- Needed: one arm a year that joins the pelvis of a walking exoskeleton to its left hip drive.
- Datum: hip axis, and the end face of the hip beam (h = 0, positive outward).
- Beam end: 46 × 44 mm, centred 203 mm behind the axis; four M8 at ±13 fore and aft, ±12 up and down; two 6 mm dowels at ±13.
- Torque sensor on the axis: 82 mm pilot, face at h −4.5; eight M5 on a 72 mm circle, one of them 7° below straight ahead. Its lead leaves up and back at 45°.
- The drive's drum, 116 mm across, ends at h +1. An encoder plate lies at h −18.5.
- A stop post at radius 60 to 79 mm must be met by a face 64° above straight ahead. That is full flexion; at full extension a second post, at the same radii, lands on the arm's underside, 22 mm below the axis.
- Cover screws: M3 from above 173 mm behind the axis, from below 103 mm behind, both at h 1.5.
- Loads: 250 N m about the axis; each step twists the arm lengthwise with 300 N m, at rare peaks 450.

Twist at every step decides this arm. I mill it from 7075-T6 plate, with the sensor seat and its bolt circle in one set-up.

Between beam and drum it is 28 mm thick and 44 mm high, lightened by three 27 mm holes. Between drum and encoder plate there are 19.5 mm, which it shares with the sensor's 5 mm screw heads, so it steps down to 12 mm there with an 8 mm fillet. On 12 × 44 mm, 300 N m gives about 170 MPa in shear and 450 N m about 260, close to yield. This neck must be proven in fatigue and checked for cracks.

The sensor seat is 4.5 mm deep round a 56 mm bore. The groove for its lead runs out 45° above the neck, away from the fillet. A tooth reaches to radius 66 mm and so overlaps the stop post by 6 mm.

Over the beam's end the arm forms a 16 mm pad for the M8 screws and dowels. The step down to this pad stands 3.5 mm ahead of the beam's front face, and its inside corner has a 3 mm radius, which so clears the beam's edge by 0.5 mm. 300 N m gives about 100 MPa in shear on the 16 × 44 mm there; a sharp corner can double it, past the neck's 170, while the radius raises it about 1.3 times, to 130.

CAD program (OpenSCAD, mm):

```openscad
// Left hip arm.

$fn = 180;
eps = 0.01;

PELVIS_LEAN = 4;
THIGH_LEAN = 3;
HIP_X = 298;
BEAM_Y = -203;
HIP_FLEXION = [-20, 104];
OVERRUN = 2;  // past its range, where a joint is on its hard stop or its buffer
PITCH_3 = 0.5;
TAP_DRILL_3 = 2.5;
CLEAR_5 = 5.5;
CLEAR_8 = 9;
LEAD_IN = 0.5;
DOWEL_D = 6;
DRUM_D = 116;
SENSOR_D = 82;
SENSOR_Z = -46;
SENSOR_PCD = 72;
SENSOR_SCREWS = 8;
ARM_Z = [-53.5, -41.5];
ARM_RING_D = 110;
ARM_BORE = 56;
TOOTH_R = 66;
STOP_ANGLE = 48;
HIP_LEAD_OUT = 135;
LEAD_GROOVE = 6;
BEAM_W = 46;
BEAM_H = 44;
HIP_ARM_TOP = -25.5;
HIP_RING_R = 51;
NECK_FILLET = 8;  // where the hip arm steps down to pass under the drum
// where it steps down to the pad over the beam's end: the step's distance from the beam, and its inside corner
PAD_GAP = 3.5;
PAD_FILLET = 3;
CORNER_SCREWS = [for (u = [-13, 13], v = [-12, 12]) [u, v]];
CORNER_DOWELS = [[-13, 0], [13, 0]];
BEAM_COVER_SCREWS = [[258, -173, BEAM_H / 2], [258, -103, -BEAM_H / 2]];

inner = ARM_Z[0];
outer = ARM_Z[1];
rear = BEAM_Y - BEAM_W / 2;
front = BEAM_Y + BEAM_W / 2;
shoulder = DRUM_D / 2 + NECK_FILLET;


function polar(r, angle) = r * [cos(angle), sin(angle)];

function circle_of(d, count, first = 0) =
    [for (k = [0 : count - 1]) polar(d / 2, first + 360 * k / count)];

function unit(v) = v / norm(v);

// The arc of radius r in the corner at here, counterclockwise.
function corner_arc(before, here, after, r, steps = 24) =
    let (
        back = unit(before - here),
        on = unit(after - here),
        half = acos(back * on) / 2,
        centre = here + unit(back + on) * r / sin(half),
        start = here + back * r / tan(half) - centre,
        first = atan2(start.y, start.x)
    )
    [for (k = [0 : steps]) centre + polar(r, first + (180 - 2 * half) * k / steps)];

// A polygon through [x, y] or [x, y, corner radius], counterclockwise.
module outline(corners) {
    n = len(corners);
    spots = [for (c = corners) [c[0], c[1]]];
    polygon([
        for (k = [0 : n - 1])
            each len(corners[k]) > 2
                ? corner_arc(spots[(k + n - 1) % n], spots[k], spots[(k + 1) % n], corners[k][2])
                : [spots[k]]
    ]);
}

// The union of the children, with the radius r in its inside corners.
module blended(r) {
    offset(r = -r) offset(delta = r) children();
}

module slab(low, high) {
    translate([0, 0, low]) linear_extrude(high - low) children();
}

// Through holes between two faces.
module holes(points, d, z0, z1) {
    for (p = points)
        translate([p.x, p.y, z0 - eps]) cylinder(d = d, h = z1 - z0 + 2 * eps);
}

// A blind M3 thread along z, drilled four pitches deeper.
module tapped(depth) {
    translate([0, 0, -eps]) {
        cylinder(d = 3, h = depth + eps);
        cylinder(d = TAP_DRILL_3, h = depth + 4 * PITCH_3 + eps);
    }
}

// The tooth that meets the stop post at full flexion; its face lies at heading.
module stop_tooth(heading) {
    outline([
        polar(45, heading),
        concat(polar(TOOTH_R, heading), 1),
        concat(polar(TOOTH_R, heading + 9), 3),
        polar(45, heading + 26)
    ]);
}

module beam_outline() {
    outline([
        [rear, -BEAM_H / 2, 3], [0, -BEAM_H / 2, 3],
        [0, BEAM_H / 2, 3], [rear, BEAM_H / 2, 3]
    ]);
}

// Where an arm takes the torque sensor: its pilot, bore, bolt circle and a groove for its lead.
module output_seat(turn, lead_out) {
    rotate([0, 0, lead_out])
        translate([0, -LEAD_GROOVE / 2, SENSOR_Z])
            cube([ARM_RING_D / 2 + 5, LEAD_GROOVE, outer - SENSOR_Z + eps]);
    translate([0, 0, SENSOR_Z])
        cylinder(d = SENSOR_D, h = outer - SENSOR_Z + eps);
    translate([0, 0, outer - LEAD_IN])
        cylinder(r1 = SENSOR_D / 2, r2 = SENSOR_D / 2 + LEAD_IN + eps, h = LEAD_IN + eps);
    holes([[0, 0]], ARM_BORE, inner, outer);
    holes(circle_of(SENSOR_PCD, SENSOR_SCREWS, turn), CLEAR_5, inner, outer);
}

// Drawn from the side, about the hip axis: x forward, y up, z outward, with z = h - 41.5.
// The left arm is its mirror image, so there x runs backward.
module right_hip_arm() {
    difference() {
        union() {
            slab(inner, outer)
                blended(5.5) {
                    beam_outline();
                    translate([HIP_RING_R - ARM_RING_D / 2, 0]) circle(HIP_RING_R);
                    stop_tooth(180 - (360 - STOP_ANGLE - 90 - HIP_FLEXION[1] - OVERRUN));
                }
            difference() {
                slab(outer - eps, HIP_ARM_TOP) beam_outline();
                // room for the drum
                rotate_extrude()
                    outline([
                        [0, outer], [shoulder, outer, NECK_FILLET],
                        [shoulder, HIP_ARM_TOP + 1], [0, HIP_ARM_TOP + 1]
                    ]);
            }
        }

        // the pad over the beam's end
        rotate([90, 0, 0])
            linear_extrude(60, center = true)
                outline([
                    [rear - 1, inner - 1], [front + PAD_GAP, inner - 1],
                    [front + PAD_GAP, outer, PAD_FILLET], [rear - 1, outer]
                ]);

        output_seat(-PELVIS_LEAN - THIGH_LEAN, HIP_LEAD_OUT);

        translate([BEAM_Y, 0, 0]) {
            holes(CORNER_SCREWS, CLEAR_8, inner, HIP_ARM_TOP);
            holes(CORNER_DOWELS, DOWEL_D, inner, HIP_ARM_TOP);
        }
        holes([for (y = [-154, -120, -86]) [y, 0]], 27, inner, HIP_ARM_TOP);

        for (s = BEAM_COVER_SCREWS)
            translate([s[1], s[2], s[0] - HIP_X])
                rotate([90 * sign(s[2]), 0, 0])
                    tapped(7);
    }
}

module left_hip_arm() {
    mirror([1, 0, 0]) right_hip_arm();
}

left_hip_arm();
```
